- Job: dark panel that closes the nose of a toy drone's white dome and marks its front. 200,000 a year.
- Datum: body centre, nose toward −x, table at z = 0.
- Skin continues the dome. At z = 20 its plan is |x/37.2|^4.8 + |y/14.6|^2.2 = 1. At height h above that, the nose's reach from x = −4 shrinks by (1 − (h/23.3)^8)^(1/2.2), the tail's by (1 − (h/23.3)^5)^(1/2.7) and the half width by (1 − (h/23.3)^4)^(1/2.55), less 1.5° draft.
- Opening: sill at z = 24; rear edge at x = −30 there, leaning back 0.6°.
- Catches in the dome: two ribs, x −26.8 to −25.8, inner faces at y = ±9.9, from z = 27 up.
- Dome's underside at the joint: z = 39.3 on the centre line.
- Fitted once, from the front, without tools. Must stay on in a 100 g crash. Indoor use.

The panel has to match the dome and hold without screws, so I mould it in black ABS with its fastenings built in. A polished mould, drawn upward, gives the gloss. Tab roots solid up to the skin would be nearly 3 mm thick, about twice the skin, and would show as sink marks. So I hollow the roots of the three tabs from below: only a 0.8 mm wall along the rear edge carries each tab, and the corner it makes with the skin is at most about 1.5 mm thick.

The skin is 1.1 mm thick at the nose. Its rear edge leans 0.6° for draft, so the joint is 0.05 mm at the sill and about 0.4 mm at the top.

Two side tabs, 0.8 mm thick and 3 mm high, reach back past the dome's ribs. Their barbs catch by 0.3 mm, with flat faces so that a pull does not release them. About 4.5 mm from the root, snapping in strains a tab by 1.5 x 0.8 x 0.3 / 4.5² = 1.8 % if nothing else gives. ABS yields at 2 to 3 %. Tabs 1.2 mm thick with a catch of 0.5 mm would reach 1.5 x 1.2 x 0.5 / 4.5² = 4.4 %, and might stay bent or crack, even though the visor is fitted only once. The wall that carries a side tab is as thick as the tab and taller, so it bends no harder. The panel weighs about 0.6 g, so a 100 g crash pulls with about 0.6 N, which the low barbs still hold. The snap needs a test.

A third tab, 6 mm wide with its top at z = 38.9, lies under the crown and keeps the upper edge from lifting. A brow about 0.7 mm proud, parted by two grooves, is styling.

The model, in CadQuery:

```python
"""Visor."""

import math
import cadquery as cq

WALL, STOUT_WALL = 1.0, 1.2  # nominal skin, which DOME scales; the tab under the crown
THIN_WALL = 0.8  # side tabs, and the walls that carry all three tabs
DRAFT = 1.5  # skin
RIB_DRAFT = 0.6
GAP = 0.1  # tolerance of a moulding
PLAY = 2 * GAP  # what two mouldings need between them
SEAM = 20
HALF_LENGTH, HALF_WIDTH = 37.2, 14.6
PLAN_POWERS = (4.8, 2.2)
DOME = dict(height=23.3, wall=1.3, end_wall=1.1, crown_x=-4, nose=(2.2, 8), tail=(2.7, 5), flank=(2.55, 4))
SKIRT = 13  # the skin is drawn on past the seam to this level
VISOR_X, VISOR_Z = -30, 24
BROW_X, BROW_LENGTH, BROW_W, BROW_PROUD = -33.6, 4.6, 7, 0.5
BROW_GROOVES, BROW_GROOVE_W = (-32.4, -33.6), 0.4  # they part the brow into slats
TAB_Y, TAB_Z, TAB_HEIGHT, TAB_REACH, TAB_CATCH = 9.8, 28, 3, 4.2, 0.3  # outer face of the snap tabs
TONGUE_TAB_Z, TONGUE_TAB_W = 38.9, 6  # the tab under the crown
CROWN = SEAM + DOME["height"]


def lean(height, angle=DRAFT):
    return height * math.tan(math.radians(angle))


def oval_points(powers, start, end, count):
    """Points at even steps on the unit oval |x|^p + |y|^q = 1, between two angles."""
    fine = []
    for k in range(2001):
        t = math.radians(start + (end - start) * k / 2000)
        x, y = (math.copysign(round(abs(v), 12) ** (2 / p), v) for v, p in zip((math.cos(t), math.sin(t)), powers))
        fine.append(cq.Vector(x, y, 0))
    run = [0.0]
    for a, b in zip(fine, fine[1:]):
        run.append(run[-1] + (b - a).Length)
    points, i = [fine[0]], 0
    for k in range(1, count):
        s = run[-1] * k / count
        while run[i + 1] <= s:
            i += 1
        points.append(fine[i] + (fine[i + 1] - fine[i]) * ((s - run[i]) / (run[i + 1] - run[i])))
    return [*points, fine[-1]]


PLAN_POINTS = oval_points(PLAN_POWERS, 0, 360, 40)[:-1]


def plan_wire(x0, x1, half_width, z):
    """The body's outline at one level."""
    points = [cq.Vector((x0 + x1) / 2 + p.x * (x1 - x0) / 2, p.y * half_width, z) for p in PLAN_POINTS]
    edge = cq.Edge.makeSpline(points, periodic=True, parameters=list(range(len(points) + 1)))
    return cq.Wire.assembleEdges([edge])


def capsule(inset=0.0):
    """Dome, lofted through level outlines; inset moves the skin inward."""
    height, crown = DOME["height"] - inset * DOME["wall"] / WALL, DOME["crown_x"]
    length, skirt = HALF_LENGTH - inset * DOME["end_wall"] / WALL, SKIRT - SEAM - inset
    rises = [skirt, skirt / 2, *(height * math.sin(math.radians(a)) for a in range(0, 89, 4))]

    def reach(size, powers, rise):
        return (size - lean(rise)) * (1 - (max(rise, 0) / height) ** powers[1]) ** (1 / powers[0])

    outlines = [
        plan_wire(
            crown - reach(length + crown, DOME["nose"], rise),
            crown + reach(length - crown, DOME["tail"], rise),
            reach(HALF_WIDTH - inset, DOME["flank"], rise),
            SEAM + rise,
        )
        for rise in rises
    ]
    return cq.Workplane(obj=cq.Solid.makeLoft(outlines))


def block(x, y, z):
    """A plain block between two values on each axis."""
    (x0, x1), (y0, y1), (z0, z1) = sorted(x), sorted(y), sorted(z)
    return cq.Workplane("XY").box(x1 - x0, y1 - y0, z1 - z0, centered=False).translate((x0, y0, z0))


def rib(x, y, tip, root):
    """A drafted rib or pocket: x and y give its outline at the level tip, and it grows toward the level root."""
    length, width = abs(x[1] - x[0]), abs(y[1] - y[0])
    grown = lean(abs(root - tip), RIB_DRAFT)
    return (
        cq.Workplane("XY", origin=(sum(x) / 2, sum(y) / 2, tip))
        .rect(length, width)
        .workplane(offset=root - tip)
        .rect(length + 2 * grown, width + 2 * grown)
        .loft(ruled=True)
    )


def about(middle, size):
    return middle - size / 2, middle + size / 2


def visor_front():
    """What lies in front of the visor's joint."""
    joint_x = VISOR_X - lean(CROWN - VISOR_Z, RIB_DRAFT) - GAP / 2
    return rib((-2 * HALF_LENGTH, joint_x), about(0, 4 * HALF_WIDTH), CROWN, VISOR_Z + GAP / 2)


def make_visor():
    """The dark nose panel. Its three tabs reach back into the dome."""
    hook, inner = VISOR_X + TAB_REACH + PLAY, TAB_Y - THIN_WALL

    grooves = (
        cq.Workplane("XY", origin=(0, 0, TAB_Z))
        .pushPoints([(x, 0) for x in BROW_GROOVES])
        .rect(BROW_GROOVE_W, 2 * BROW_W)
        .extrude(CROWN)
    )
    brow = (
        cq.Workplane("XY", origin=(BROW_X, 0, TAB_Z))
        .rect(BROW_LENGTH, BROW_W)
        .extrude(CROWN)
        .edges("|Z")
        .fillet(1.2)
        .cut(grooves)
        .intersect(capsule(-BROW_PROUD))
    )

    room = capsule(WALL)
    for s in (1, -1):  # the tabs' roots: thin walls along the rear edge, so that the skin shows no sink marks
        room = room.cut(rib((VISOR_X - GAP - THIN_WALL, VISOR_X), (s * (inner - GAP), s * HALF_WIDTH), TAB_Z, CROWN))
    room = room.cut(block((VISOR_X - PLAY - THIN_WALL, VISOR_X), about(0, TONGUE_TAB_W), (TONGUE_TAB_Z - STOUT_WALL, CROWN)))

    side_tab = (
        cq.Workplane("XY", origin=(0, 0, TAB_Z))
        .polyline([
            (VISOR_X - WALL / 2, inner),
            (hook + 2, inner),
            (hook + 2, TAB_Y - 0.3),
            (hook + 0.3, TAB_Y + GAP + TAB_CATCH),
            (hook, TAB_Y + GAP + TAB_CATCH),
            (hook, TAB_Y),
            (VISOR_X - WALL / 2, TAB_Y),
        ])
        .close()
        .extrude(TAB_HEIGHT)
    )
    tongue_tab = block((VISOR_X - WALL / 2, VISOR_X + 2), about(0, TONGUE_TAB_W), (TONGUE_TAB_Z - STOUT_WALL, TONGUE_TAB_Z))

    return (
        capsule()
        .union(brow)
        .cut(room)
        .intersect(visor_front())
        .union(side_tab)
        .union(side_tab.mirror("XZ"))
        .union(tongue_tab)
    )


result = make_visor()
```
